The fixed outer tube of a telescopic mast, 100 mm outside with a 3 mm wall, needs support where the first piston presses on it sideways with about 1.9 kN when that stage is up. Measured from the tube's foot, the raised piston stands at 910 to 940 mm; a clamp below ends at 859 mm, and a drain hole that must stay open begins at 949.5 mm. The tube's outside may be up to 0.2 mm under size, its hard-anodised surface must not be drilled here because the seal runs inside, and the mast stands in rain; 20 a year.

A thin tube loaded at one spot goes oval, and an oval bore leaks past the piston's seal. A closed ring round the outside resists that without a hole in the tube, so I turn a plain sleeve from aluminium tube and bond it on.

The bore is 100.3 mm. It slips over the anodised tube and leaves at least 0.15 mm a side for adhesive, which also takes up the tube's tolerance. Aluminium on aluminium expands alike in frost, so the bond isn't sheared.

With an outside of 108 mm, the band's wall is 3.85 mm and more than doubles the metal behind the piston.

It is 82 mm high. Placed from 866 to 948 mm, it covers the whole raised piston, stays 7 mm above the clamp and leaves the drain hole open. All its edges are broken by 0.5 mm.

The model, in build123d:

```python
"""Mast band. z = 0 is its lower edge, 866 mm above the tube's foot."""

from build123d import *

BREAK = 0.5  # lead-in chamfer
TUBE_DS = (100, 90, 80, 70, 60, 50)
BAND = (108, 82)


def outline(points, plane=Plane.XY, radius=0):
    with BuildSketch(plane) as sketch:
        Polygon(*points, align=None)
        if radius:
            fillet(sketch.vertices(), radius)
    return sketch.sketch


def spun(points, mode=Mode.ADD):
    """Turns a half section of (radius, height) points about z."""
    revolve(outline(points, Plane.XZ), Axis.Z, mode=mode)


def sleeve_profile(bore, d, height, c=BREAK):
    return [(bore / 2 + c, 0), (d / 2 - c, 0), (d / 2, c), (d / 2, height - c), (d / 2 - c, height), (bore / 2 + c, height), (bore / 2, height - c), (bore / 2, c)]


def band_profile():
    return sleeve_profile(TUBE_DS[0] + 0.3, *BAND)


profile = band_profile()

with BuildPart() as piece:
    spun(profile)

result = piece.part
```
